A robot's elbow needs its pivot pin, which also carries a levelling plate on its near end. Positions run along the axis from the arm's mid-plane, near side positive.

- Two taper roller bearings, 40 mm bore, backs at ±63.
- Fork ears from ±75 to ±100, with 50 mm bores; recesses 78 mm across start at ±88. The far recess has four M6 threads on a 63 mm circle.
- Far seal: 50 mm lip, between -65 and -73.
- Near side: a loose sleeve from 63 to 89, then an M40 × 1.5 lock nut to 98.
- The plate's two ball bearings, 25 × 47 × 12 mm, lie from 105 to 129, kept on by a circlip.
- The far end takes a cover with an M12 stud, 22 mm long, and behind it a drive-in grease nipple with an 8 mm shank.

The elbow passes 17 kN, and the levelling rods pull with up to 10 kN at 115.5. The taper bearings must be greased from outside. 120 a year.

Everything goes on from one end, so the diameters step down toward the near side: a 76 mm flange, a 49.97 mm shoulder that fills the far ear and runs in the seal, 40 mm through the bearings, M40 × 1.5, then 32 and 25 mm for the ball bearings. The flange is 5 mm thick and screwed into the far recess, so the shaft can't turn.

It is 42CrMo4, turned, hardened and tempered, and ground, because seal and bearings run on it. An 8 mm hole from the far end and a 4 mm cross hole at -38 bring grease between the bearings. The ears hold the shaft at ±81.5, the middles of their bores between inner face and recess. The rods pull 34 mm outside the near one, which loads the far ear with 10 kN × 34 / 163 = 2.1 kN. So at the cross hole 8.5 kN × 27 mm and 2.1 kN × 43.5 mm on about 5,200 mm³ give 62 MPa. The near taper bearing's seat bears the most: 8.5 kN × 27 mm and 2.1 kN × 136 mm on 6,280 mm³ give 82 MPa. At the root of the 25 mm journal, 10 kN × 10.5 mm on 1,490 mm³ gives 70 MPa.

Both ends have M12 threads 24 mm deep. The far one takes the cover, and either takes a puller.

The model, in CadQuery:

```python
"""Elbow shaft."""

import cadquery as cq

PITCH = {3: 0.5, 4: 0.7, 5: 0.8, 6: 1, 8: 1.25, 10: 1.5, 12: 1.75, 16: 2, 20: 2.5}
TAP_DRILL = {3: 2.5, 4: 3.3, 5: 4.2, 6: 5, 8: 6.8, 10: 8.5, 12: 10.2, 16: 14, 20: 17.5}
CLEAR = {3: 3.4, 4: 4.5, 5: 5.5, 6: 6.6, 8: 9, 10: 11, 12: 13.5, 16: 17.5, 20: 22}
PLAY = 0.03
TIGHT = 0.012
JOURNAL = 25
FORK_OUT = 100
SHAFT_D = 40
SHOULDER_D = 50
SHAFT_FLANGE = 76
SHAFT_FLANGE_T = 5
SHAFT_PCD = 63
RECESS = 12
GREASE_WAY, GREASE_CROSS, GREASE_AT = 8, 4, -38  # along a shaft, and out between its bearings
CONE_BACK = 63
DOME_STUD = 22
TRIANGLE_Y = 129


def tap(body, size, mouth, depth):
    """A blind thread from the middle of the mouth, a face selector; the drill goes three pitches further."""
    body = body.faces(mouth).workplane().hole(size, depth)
    return body.faces(mouth).workplane().hole(TAP_DRILL[size], depth + 3 * PITCH[size])


def shaft_profile(half, journal=False):
    """The outside of a pivot shaft as (radius, z), from its flange to its threaded end; half is the fork's half width."""
    seat, r, big = half - RECESS, SHAFT_D / 2, (SHOULDER_D - PLAY) / 2
    back, end = -seat - SHAFT_FLANGE_T, half - 1
    profile = [(SHAFT_FLANGE / 2, back), (SHAFT_FLANGE / 2, -seat), (big, -seat), (big, -CONE_BACK - 2), (big - 0.8, -CONE_BACK), (r, -CONE_BACK),
               (r, seat - 5), (r - 1.2, seat - 5), (r - 1.2, seat - 1), (r, seat - 1), (r, end - 1), (r - 1, end)]  # M40 x 1.5 beyond the relief
    if journal:  # for the levelling plate's bearings and their circlip, DIN 471
        j = (JOURNAL + TIGHT) / 2
        profile += [(16, end), (16, TRIANGLE_Y - 24), (j, TRIANGLE_Y - 24), (j, TRIANGLE_Y), (11.95, TRIANGLE_Y), (11.95, TRIANGLE_Y + 1.3), (j, TRIANGLE_Y + 1.3),
                    (j, TRIANGLE_Y + 4), (j - 1, TRIANGLE_Y + 5)]
    return profile


profile = shaft_profile(FORK_OUT, journal=True)

part = (
    cq.Workplane("XZ")
    .polyline([(0, profile[0][1]), *profile, (0, profile[-1][1])])
    .close()
    .revolve(360, (0, 0, 0), (0, 1, 0))
)
part = part.faces("<Z").workplane().polarArray(SHAFT_PCD / 2, 45, 360, 4).hole(CLEAR[6])
part = tap(part, 12, "<Z", DOME_STUD + 2)  # for a domed cap or a puller
part = tap(part, 12, ">Z", DOME_STUD + 2)
part = part.faces("<Z").workplane().hole(GREASE_WAY, GREASE_AT + GREASE_CROSS - profile[0][1])
part = part.cut(cq.Workplane("YZ").center(0, GREASE_AT).circle(GREASE_CROSS / 2).extrude(SHAFT_D, both=True))

result = part
```
